The radio's whip antenna stands at the rear of the robot's deck, on a holder that folds down for transport. Your part carries that holder. The holder pivots on a hand-tightened M6 knob, 123 mm above the deck, and lies flat against one side of your part; the knob's stud reaches 10 mm into it.

On the deck you have a strip 70 mm wide, between an equipment box and the edge. The deck is 6 mm aluminium and can be tapped. Antenna and holder weigh next to nothing, but people and door frames will catch them: allow 100 N at the pivot, from any side. Outdoors, hosed down. Volume is 60 a year.

Knocks decide the section. A force of 100 N at the pivot, 115 mm above the foot, gives 11.5 Nm. Across the thin way a 20 × 12 mm post has a modulus of 20 × 12²/6 = 480 mm³, so it sees 24 MPa. The 12 mm also gives the knob's M6 stud its full 10 mm of thread, which thin folded sheet couldn't.

So the whole post is one flat shape, cut by laser from 12 mm 6061 plate: an upright 133 mm high on a foot 52 mm long and 8 mm thick. There is no weld at the most loaded place. The top is rounded with 9 mm corners, so it doesn't snag.

Two M5 screws, 38 mm apart, go down through the foot into the deck. Their holes are drilled through the plate's edge after cutting, and the pivot hole is tapped M6.

The model, in build123d:

```python
"""Antenna post, drawn lying flat: y points up from the deck, and z goes through the plate's thickness, from its middle."""

from math import acos, atan2, cos, degrees, hypot, radians, sin
from build123d import *

ANTENNA_POST_H = 133
CLEAR = {3: 3.4, 4: 4.5, 5: 5.5, 6: 6.6, 8: 9}
NY = (0, -1, 0)
PZ = (0, 0, 1)
CUT = Mode.SUBTRACT


def polar(r, angle, about=(0, 0)):
    return about[0] + r * cos(radians(angle)), about[1] + r * sin(radians(angle))


def grid(dx, dy, about=(0, 0)):
    """The corners of a rectangle with these half sides; two points if one of them is 0."""
    return [(about[0] + x, about[1] + y) for x in sorted({-dx, dx}) for y in sorted({-dy, dy})]


def at_y(y, points=((0, 0),)):
    return [(x, y, z) for x, z in points]


def wrap(circles):
    """The face inside a line drawn anticlockwise round circles (x, y, r); a negative r is a hollow corner, 0 a sharp one."""
    pairs = list(zip(circles, circles[1:] + circles[:1]))
    normals = [degrees(atan2(b[1] - a[1], b[0] - a[0]) - acos((a[2] - b[2]) / hypot(b[0] - a[0], b[1] - a[1]))) for a, b in pairs]
    edges = []
    for k, (a, b) in enumerate(pairs):
        if a[2]:
            sweep_angle = (normals[k] - normals[k - 1]) % 360 - 360 * (a[2] < 0)
            edges.append(Edge.make_three_point_arc(*(polar(a[2], normals[k - 1] + sweep_angle * f, a) for f in (0, 0.5, 1))))
        edges.append(Edge.make_line(polar(a[2], normals[k], a), polar(b[2], normals[k], b)))
    return Face(Wire(edges))


def rounded(corners, radius=0):
    """A polygon through corners (x, y) or (x, y, fillet radius)."""
    if sum(a[0] * b[1] - a[1] * b[0] for a, b in zip(corners, corners[1:] + corners[:1])) < 0:
        corners = corners[::-1]
    circles = []
    for before, here, after in zip(corners[-1:] + corners, corners, corners[1:] + corners[:1]):
        r, point = here[2] if len(here) > 2 else radius, Vector(*here[:2])
        back, on = (Vector(*before[:2]) - point).normalized(), (Vector(*after[:2]) - point).normalized()
        centre = point + (back + on).normalized() * (r / sin(acos(back.dot(on)) / 2)) if r else point
        circles.append((centre.X, centre.Y, r if on.cross(back).Z > 0 else -r))
    return wrap(circles)


def slab(face, z0, z1, mode=Mode.ADD, plane=Plane.XY):
    """Extrudes a sketch between two heights."""
    extrude(plane.offset(min(z0, z1)) * face, abs(z1 - z0), dir=plane.z_dir, mode=mode)


def mouths(points, out):
    return Locations(*[Plane(p, z_dir=out).location for p in points])


def drill(points, out, d, depth):
    """Holes from points on a face that looks along out."""
    with mouths(points, out):
        Cylinder(d / 2, depth, align=(Align.CENTER, Align.CENTER, Align.MAX), mode=CUT)


with BuildPart() as p:
    slab(rounded([(-26, 0, 0), (26, 0, 0), (26, 8), (10, 8), (10, ANTENNA_POST_H, 9), (-10, ANTENNA_POST_H, 9), (-10, 8), (-26, 8)], 2), -6, 6)
    drill([(0, ANTENNA_POST_H - 10, 6)], PZ, 6, 12)
    drill(at_y(0, grid(19, 0)), NY, CLEAR[5], 8)

result = p.part
```
